In a water chiller the compressor stands on a steel frame above a flat condenser. One of these parts at each side holds the condenser's tubes and carries the frame. Positions (outward from the chiller's centre plane, along the part from its middle) are in mm; heights are from the base's floor.
- 20 copper tubes, 10 x 2 at 25 pitch, are centred 29 high. They are slid in, then expanded from inside to 8 mm. The fins between the two parts end 92.1 out.
- Base: 4.2 mm screws at (103, ±137), driven from above.
- Frame: its underside is 65 high. Beyond 92.5 out it reaches only 110 each way from the middle. 4.2 mm tapping screws come down through it at (103, ±100).
- On the left side only, two more screw tips come through the frame at 103 out, 20.5 and 72.5 ahead of the middle.
- Frame and load weigh about 12 kg, shared by both sides.
- Housing pillars stand 119 out.
- Damp room air. 8,000 a year, left and right together.

One flat web can hold all the tubes and also be the leg under the frame. I cut it from 1.5 mm galvanised sheet and fold a foot and a top flange outward. This needs no die, and the zinc suits damp air.

The web's inner face is 93 mm from the centre plane, just outside the fins. Both flanges end at 110 mm, short of the pillars.

The foot is 288 mm long and the top flange only 220 mm. The foot's screws therefore lie 27 mm beyond the ends of the flange, and a driver reaches them from above. Holes in the foot are 4.5 mm for clearance. Those for the frame are 3.3 mm, so the tapping screws bite in the plate.

Two 5.5 mm holes let the extra screw tips through. Every plate has them, so one part turned by 180° serves both sides.

Each plate carries 12 x 9.81 / 2 = 59 N at the frame's screws, 9.25 mm off the web. A row of holes leaves 288 - 80 = 208 mm of width, so the stress is 6 x 59 x 9.25 / (208 x 1.5²) = 7 MPa.

The part in FreeCAD (millimetres):

```python
"""End plate, as it stands on the right side: x is outward from the chiller's centre plane, y rearward from the part's middle, and the base's floor is at z = 47."""

import FreeCAD as App
import Part
from FreeCAD import Vector
import math

SIDES = (-1, 1)
PILOT = 3.3
CLEAR = 4.5
FLOOR_Z = 47
TUBE_D = 8
TUBE_PITCH = 25
TUBES = 10
FIN_Y = -40
FIN_Z = 76
FIN_L = TUBES * TUBE_PITCH
SHEET, DECK_T, BEND_R = 1.5, 2, 2
PLATE_X = 93
SCREW_X = 103
DECK_X = 110
DECK_Z = 114
FOOT_YS, DECK_YS = (FIN_Y - 137, FIN_Y + 137), (FIN_Y - 100, FIN_Y + 100)
INLET = Vector(-122.5, -86.5, 151)
INLET_YS = [INLET.y + 26 * s for s in SIDES]


def folded(corners, thickness, width):
    """A strip with one square bend: the three corners of its middle line in XZ, its width along Y."""
    a, b, c = [Vector(x, -width / 2, z) for x, z in corners]
    u, v = (a - b).normalize(), (c - b).normalize()
    t = thickness / 2
    centre = b + (u + v) * (BEND_R + t)

    def bend(radius):
        middle = centre - (u + v) * (radius / math.sqrt(2))
        return centre - v * radius, middle, centre - u * radius

    outer, inner = bend(BEND_R + thickness), bend(BEND_R)
    profile = Part.Wire([
        Part.makeLine(a - v * t, outer[0]),
        Part.Arc(*outer).toShape(),
        Part.makeLine(outer[2], c - u * t),
        Part.makeLine(c - u * t, c + u * t),
        Part.makeLine(c + u * t, inner[2]),
        Part.Arc(*reversed(inner)).toShape(),
        Part.makeLine(inner[0], a + v * t),
        Part.makeLine(a + v * t, a - v * t),
    ])
    return Part.Face(profile).extrude(Vector(0, width, 0))


web, low, high = PLATE_X + SHEET / 2, FLOOR_Z + SHEET / 2, DECK_Z - DECK_T - SHEET / 2
foot = folded([(DECK_X, low), (web, low), (web, high - 6)], SHEET, FOOT_YS[1] - FOOT_YS[0] + 14)
deck = folded([(web, FIN_Z), (web, high), (DECK_X, high)], SHEET, FIN_L - 30)
plate = foot.fuse(deck).removeSplitter()

holes = []
for i in range(TUBES):
    y = (i - (TUBES - 1) / 2) * TUBE_PITCH
    for s in SIDES:
        z = FIN_Z + s * TUBE_PITCH / 2
        holes.append(Part.makeCylinder(TUBE_D / 2, 5, Vector(web - 2.5, y, z), Vector(1, 0, 0)))
for ys, z, d in ((FOOT_YS, low, CLEAR), (DECK_YS, high, PILOT), ([2 * FIN_Y - y for y in INLET_YS], high, CLEAR + 1)):
    for y in ys:
        holes.append(Part.makeCylinder(d / 2, 5, Vector(SCREW_X, y - FIN_Y, z - 2.5)))

result = plate.cut(holes).removeSplitter()
Part.show(result)
```
